A delivery robot's body hangs on two uprights, each with all its fixings in one plane. Each carries skins, half a 1.5 kg lid and half a 0.6 kg sensor; both should be alike. 40 a year.

1. Coordinates x,z in mm, from the ground under the middle axle.
2. Stay 7 inside this closed uniform cubic B-spline: −284,308 −284,360 −284,412 −284,464 −284,512 −254,559 −208,602 −152,632 −85,644 15,642 130,634 250,623 355,610 430,592 478,545 498,470 504,380 503,288 486,208 424,170 314,170 170,171 20,173 −90,179 −172,200 −243,242.
3. Counting points from 0, M4 panel threads 28 inside at 6, 13, 17.3, 20.25, 22.1, 25.5; 4 mm skin screws 17 inside at 1, 2.8, 5.1, 12.2, 13.25, 14.1, 15.4, 16.9.
4. Cross members, 4 mm fixings: −110,234 50,234 210,234 380,234 259,265 259,345 259,415 259,490 −163,517 −163,554 395,531 433,531.
5. Hinge bush, 14 mm: 335,590. Right-hand pole, M6: −219,512.
6. Cables along z 368 and 392, x −200 to 230.

The loads are small, and nearly every requirement is a position. One flat laser-cut plate puts all of them in a single cut, with no bending error between hinge, skins and cross members. I use 2 mm 5052 sheet and keep it flat, so the same piece turns over for the other side. The pole's hole is then in both and used only on the right.

The edge runs 9 mm inside the body outline. That leaves 5.75 mm of metal outside the 4.5 mm skin-screw holes. Sheet this thin can't hold a thread, so the M4 and M6 points get holes for press-in nuts.

Seven large windows with 14 mm corners take out weight and leave bands along the cross members and the cable runs. Pairs of short slots in the cable band leave bridges for ties, which saves separate clips. The hinge's hole is reamed to 14 mm after cutting, because the bush is a press fit.

CAD program (CadQuery, mm):

```python
"""Side frame. Flat, in (x, z) of the robot; the same piece serves both sides."""

import math
import cadquery as cq

RIM = [(-284, 308), (-284, 360), (-284, 412), (-284, 464), (-284, 512), (-254, 559), (-208, 602), (-152, 632), (-85, 644), (15, 642), (130, 634), (250, 623), (355, 610),
       (430, 592), (478, 545), (498, 470), (504, 380), (503, 288), (486, 208), (424, 170), (314, 170), (170, 171), (20, 173), (-90, 179), (-172, 200), (-243, 242)]
WELLS = (6.0, 13.0, 17.3, 20.25, 22.1, 25.5)
WELL_INSET = 28
REAR_LUGS, COWL_LUGS, FRONT_LUGS, LUG_INSET = (1.0, 2.8, 5.1), (12.2, 13.25), (14.1, 15.4, 16.9), 17
WHIP_AT = (-219, 512)
ARCH_X = 414
FRAME_TOP = 166
POST_H = 55
CLINCH = {3: (4.2, 6.3, 1.5), 4: (5.4, 7.9, 2), 5: (6.4, 8.7, 2), 6: (8.7, 11, 4)}  # hole, body, height
CLEAR = {3: 3.4, 4: 4.5, 5: 5.5, 6: 6.6}
RIVET_HOLE = 4.1
SHEET = 2
SIDE_INSET = 9
DECK_Z = FRAME_TOP + POST_H
BULKHEAD_X = 270
TAIL_BEAM_X = -176
ARCH_BEAM_Z = 550
FRAME_RIVETS = {"deck": [(x, DECK_Z + 13) for x in (-110, 50, 210, 380)], "bulkhead": [(BULKHEAD_X - 11, z) for z in (265, 345, 415, 490)],
                "tail": [(TAIL_BEAM_X + 13, z) for z in (517, 554)], "arch": [(ARCH_X + dx, ARCH_BEAM_Z - 19) for dx in (-19, 19)]}
SIDE_WINDOWS = [[(-140, 252), (45, 252), (45, 352), (-140, 352)], [(65, 252), (245, 252), (245, 352), (65, 352)], [(-140, 408), (45, 408), (45, 608), (-140, 602)], [(65, 408), (245, 408), (245, 592), (65, 606)],
                [(282, 252), (440, 252), (470, 340), (464, 470), (440, 518), (365, 518), (365, 560), (282, 560)], [(-215, 268), (-162, 252), (-162, 352), (-250, 352), (-250, 325)],
                [(-250, 408), (-162, 408), (-162, 482), (-250, 482)]]
SIDE_SLOTS, SIDE_SLOT_Z, SIDE_SLOT_W = [(-28, 56), (85, 110), (210, 110), (338, 90)], 208, 26  # x, length
LOOM_X, LOOM_Z = (-200, -90, 30, 145, 230), (368, 392)  # tie bridges on the side frames
HINGE = (335, 590)
HINGE_BUSH_D = 14


def rim(t, inset=0.0):
    """The point (x, z) of the side outline at t (0 to len(RIM)), moved inward, and the outward normal there."""
    k, u = math.floor(t), t % 1
    near = [RIM[(k + i) % len(RIM)] for i in (-1, 0, 1, 2)]
    blend = ((1 - u) ** 3, 3 * u**3 - 6 * u * u + 4, -3 * u**3 + 3 * u * u + 3 * u + 1, u**3)
    slope = (-((1 - u) ** 2), 3 * u * u - 4 * u, -3 * u * u + 2 * u + 1, u * u)
    x, z = (sum(w * p[i] for w, p in zip(blend, near)) / 6 for i in (0, 1))
    dx, dz = (sum(w * p[i] for w, p in zip(slope, near)) for i in (0, 1))
    nx, nz = -dz / math.hypot(dx, dz), dx / math.hypot(dx, dz)
    return x - inset * nx, z - inset * nz, nx, nz


def bridge_slots(points):
    """Pairs of slots that leave a bridge for a cable tie; the bundle runs along X."""
    pairs = [(x, z + dz) for x, z in points for dz in (-4, 4)]
    return cq.Workplane("XY").pushPoints(pairs).slot2D(7, 3).extrude(SHEET)


outline = cq.Workplane("XY").moveTo(*rim(0, SIDE_INSET)[:2])
for t in range(len(RIM)):
    a, b, c = (cq.Vector(*rim(t + u, SIDE_INSET)[:2]) for u in (0, 0.5, 1))
    if abs((b - a).cross(c - a).z) > 5:
        outline = outline.threePointArc((b.x, b.y), (c.x, c.y))
    else:
        outline = outline.lineTo(c.x, c.y)
part = outline.close().extrude(SHEET)

for corners in SIDE_WINDOWS:
    part = part.cut(cq.Workplane("XY").polyline(corners).close().extrude(SHEET).edges("|Z").fillet(14))

for x, length in SIDE_SLOTS:
    part = part.cut(cq.Workplane("XY").pushPoints([(x, SIDE_SLOT_Z)]).slot2D(length, SIDE_SLOT_W).extrude(SHEET))

for points, d in (([p for row in FRAME_RIVETS.values() for p in row], RIVET_HOLE), ([rim(t, WELL_INSET)[:2] for t in WELLS], CLINCH[4][0]), ([HINGE], HINGE_BUSH_D),
                  ([rim(t, LUG_INSET)[:2] for t in REAR_LUGS + COWL_LUGS + FRONT_LUGS], CLEAR[4]), ([WHIP_AT], CLINCH[6][0])):
    part = part.cut(cq.Workplane("XY").pushPoints(points).circle(d / 2).extrude(SHEET))

part = part.cut(bridge_slots([(x, z) for x in LOOM_X for z in LOOM_Z]))

result = part
```
